Main closing element of a two-way valve that must block and pass oil in both directions at 207 bar. Heights are above the seat edge.

- Seat: sharp edge, 9 across. Port 1 is below it; port 2 surrounds it in a gallery 12 across, 5.8 high. Above that the bore is 11.
- The chamber above the poppet must fill from the higher port and drain to the lower one, faster than it fills. While the drain is shut, the ports must never connect through the poppet.
- A pilot pin shuts the drain from above. Its 60 degree cone is 0.75 across at 12.3, and pressure may hold it with 10 N at most. Its collar, 8.05 across, spans 16.2 to 19.2 and needs centring. A spring 7.2 outside, 3.7 long when fitted, pushes between collar and poppet.
- Lift 2.5. The armature's foot is at 23 when shut.
- Available: 1.5 mm balls; press plugs 2.26 across, 2 long, with flats; an 8.5 x 1 O-ring with a glide ring 10.4 x 11 x 1.3.
- 10,000 a year.

Four ball checks sort the ports: two feed the chamber and two drain it. Each sits in the same stepped pocket, reached by straight drilling from the cup floor, the nose or the waist. A plug pressed down to the step leaves its ball 0.4 mm of lift.

The pilot hole is 0.75 mm, so pressure holds the pin with 9 N. The 0.4 mm feed orifices have under a third of its area, so the chamber empties when the pin lifts. A small countersink leads the pin in.

The poppet is turned from 16MnCr5, drilled, reamed and case-hardened. Its land is ground to 10.97 mm and the 45 degree seating cone is ground too. The pilot and ball seats are lapped.

An 8.2 mm cup centres the pin's collar and the light spring. The seal groove, 8.7 mm across, squeezes the O-ring by 15% under its glide ring. Two shallow grooves run round the land above it.

CAD program (OpenSCAD, mm):

```openscad
// Poppet. Its nose is at z = 0, 0.5 below the seat edge when shut.

$fn = 96;

eps = 0.01;

POINT = tan(31) / 2;  // height of a 118 degree drill point per diameter
EDGE = 0.3;  // broken edges
ROOT = 0.5;  // radius in the loaded corners of hardened pieces
CAGE_BORE = 11;
SEAL_W = 1.4;
POPPET_D = CAGE_BORE - 0.03;
POPPET_L = 20.5;
POPPET_NOSE_D = 8;
WAIST_D = 9.8;
WAIST_L = 9;
POPPET_SEAL_D = 8.7;
POPPET_SEAL_Z = 10.4;
BALANCE_D = 10.3;
BALANCE_W = 1;
BALANCE_ZS = [14, 17];
CUP_D = 8.2;
CUP_Z = 13;
PASSAGE_D = 1.1;
ORIFICE_D = 0.4;
PILOT_HOLE_D = 0.75;  // 207 bar holds the pin on it with 9 N
PILOT_HOLE_L = 1.8;
PILOT_LEAD_D = 1.15;
FEED_R = 2.45;
SIDE_FEED_Z = 8;
SIDE_DRAIN_Z = 5.4;
NOSE_ORIFICE_Z = 3.5;
NOSE_ORIFICE_L = 1.5;
POCKET_D = 2;
BALL_D = 1.5;
BALL_LIFT = 0.4;
PLUG_BORE = 2.2;
PLUG_MOUTH_D = 2.5;
PLUG_SINK = 0.15;  // a plug is pressed down to the step that sets the ball's lift
PLUG_L = 2;
PLUG_END_D = 2.1;
PLUG_BORE_L = PLUG_SINK + PLUG_L - (PLUG_BORE - PLUG_END_D) * POINT;
BALL_DEPTH = PLUG_SINK + PLUG_L + BALL_LIFT + BALL_D / 2;
POCKET_L = BALL_DEPTH + sqrt(pow(BALL_D, 2) - pow(PASSAGE_D, 2)) / 2 - (POCKET_D - PASSAGE_D) * POINT;

// Drilling directions, as rotations of +z
UP = [0, 0, 0];
DOWN = [180, 0, 0];
TO_MINUS_X = [0, -90, 0];
TO_MINUS_Y = [90, 0, 0];

// Mouth, direction, depth of the passage
CHECKS = [
    [[-FEED_R, 0, CUP_Z], DOWN, CUP_Z - NOSE_ORIFICE_Z - NOSE_ORIFICE_L],  // nose feed
    [[FEED_R, 0, CUP_Z], DOWN, CUP_Z - SIDE_FEED_Z + ORIFICE_D],  // side feed
    [[0, 0, 0], UP, CUP_Z - PILOT_HOLE_L],  // nose drain
    [[0, WAIST_D / 2, SIDE_DRAIN_Z], TO_MINUS_Y, WAIST_D / 2],  // side drain
];

// Mouth, direction, diameter, depth
PASSAGES = [
    [[-FEED_R, 0, 0], UP, PASSAGE_D, NOSE_ORIFICE_Z],
    [[-FEED_R, 0, NOSE_ORIFICE_Z], UP, ORIFICE_D, NOSE_ORIFICE_L],
    [[WAIST_D / 2, 0, SIDE_FEED_Z], TO_MINUS_X, ORIFICE_D, WAIST_D / 2 - FEED_R],
];

// A solid turned about Z, from [diameter, height] corners.
module turned(corners) {
    rotate_extrude()
        polygon([for (c = corners) [c[0] / 2, c[1]]]);
}

module ring(inner, outer, z, width) {
    turned([[inner, z], [outer, z], [outer, z + width], [inner, z + width]]);
}

// A blind hole with its drill point, along +z from its mouth.
module drilled(d, depth) {
    turned([[0, -EDGE], [d, -EDGE], [d, depth], [0, depth + d * POINT]]);
}

module body() {
    turned([
        [0, 0], [POPPET_NOSE_D, 0], [WAIST_D, (WAIST_D - POPPET_NOSE_D) / 2], [WAIST_D, WAIST_L],
        [POPPET_D, WAIST_L + EDGE], [POPPET_D, POPPET_L - EDGE], [POPPET_D - 2 * EDGE, POPPET_L],
        [CUP_D + 2 * EDGE, POPPET_L], [CUP_D, POPPET_L - EDGE],
        for (a = [0 : 7.5 : 90])
            [CUP_D - 2 * ROOT * (1 - cos(a)), CUP_Z + ROOT * (1 - sin(a))],
        [0, CUP_Z]
    ]);
}

module check_bore(depth) {
    drilled(PLUG_MOUTH_D, PLUG_SINK);
    drilled(PLUG_BORE, PLUG_BORE_L);
    drilled(POCKET_D, POCKET_L);
    drilled(PASSAGE_D, depth);
}

module pilot_hole() {
    cylinder(d = PILOT_HOLE_D, h = CUP_Z + eps);
    // 90 degree lead
    translate([0, 0, CUP_Z - PILOT_LEAD_D / 2])
        cylinder(r1 = 0, r2 = PILOT_LEAD_D / 2 + eps, h = PILOT_LEAD_D / 2 + eps);
}

difference() {
    body();
    ring(POPPET_SEAL_D, CAGE_BORE, POPPET_SEAL_Z, SEAL_W);
    for (z = BALANCE_ZS)
        ring(BALANCE_D, CAGE_BORE, z, BALANCE_W);
    for (c = CHECKS)
        translate(c[0]) rotate(c[1]) check_bore(c[2]);
    for (p = PASSAGES)
        translate(p[0]) rotate(p[1]) drilled(p[2], p[3]);
    pilot_hole();
}
```
